- Carries the electronics in a truck's control box, so that they can be wired on the bench and fitted as one unit. 100 a year.
- Datum: the middle of the box's back; x across, z up.
- Four standoffs with M5 threads, 20 mm long, at x ±105, z -80 and 90.
- Computer, 1.9 kg and 30 W: M5 screws at x 200 ±65, z 10 ±87.
- Safety controller, 0.6 kg: M5 screws at x -200, z 10 ±67.
- Circuit board on press-in M3 standoffs (4.2 mm holes) at x ±70, z 20 ±40.
- Cables enter through a 56 mm hole at x 0, z -110.
- Keep clear: the box's fixing screws at x ±55, z ±125, heads 10 mm; posts of 12.7 mm at x ±312, z ±138.
- Dry, closed box on a moving truck.

Heat and threads choose the material. Aluminium 5052 spreads the computer's 30 W over the whole plate and stays bare in a dry box. At 6.35 mm it gives an M5 screw nearly eight turns, so the units need no nuts behind the plate.

The plate is laser cut, 590 × 210 mm, then drilled and tapped. It is flat, so it needs no bending. It ends 10.65 mm short of the posts. Its upper edge at z 112 stays 8 mm below the heads of the box's upper fixing screws, so the box can be unbolted from the truck with the electronics in place.

A notch in the lower edge, 80 mm wide at its top and 140 mm at the bottom, keeps the plate 12 mm above the cable hole. Leads can turn up there without rubbing on an edge. The standoff screws pass through 5.5 mm holes.

The model, in CadQuery:

```python
"""Box plate. Its origin lies on the standoffs' ends, 20 mm from the datum on the box's back; the units sit on its +y face."""

import cadquery as cq

T6 = 6.35
CLEAR = {3: 3.4, 4: 4.5, 5: 5.5, 6: 6.6, 8: 9, 10: 11, 12: 13.5, 16: 17.5, 20: 22}  # clearance hole for each screw
COMPUTER = (170, 190, 62, 5, [(a, b) for a in (-65, 65) for b in (-87, 87)])
SAFETY = (110, 150, 70, 5, [(0, -67), (0, 67)])
BOX_STANDOFFS = [(a, b) for a in (-105, 105) for b in (-80, 90)]
COMPUTER_AT, SAFETY_AT, BOARD_AT = (200, 10), (-200, 10), (0, 20)
BOARD_HOLES = [(a, b) for a in (-70, 70) for b in (-40, 40)]


def about(centre, points):
    return [(centre[0] + a, centre[1] + b) for a, b in points]


def symmetric(half):
    """An outline from its right half."""
    return [*half, *((-x, y) for x, y in reversed(half))]


result = (
    cq.Workplane("XZ")
    .polyline(symmetric([(40, -70), (70, -98), (295, -98), (295, 112)]))
    .close()
    .extrude(-T6)
    .edges("|Y and (<X or >X)")
    .fillet(5)
    .faces("<Y")
    .workplane(origin=(0, 0, 0))
    .pushPoints(BOX_STANDOFFS)
    .hole(CLEAR[5])
    .pushPoints([*about(COMPUTER_AT, COMPUTER[4]), *about(SAFETY_AT, SAFETY[4])])
    .hole(5)
    .pushPoints(about(BOARD_AT, BOARD_HOLES))
    .hole(4.2)
)
```
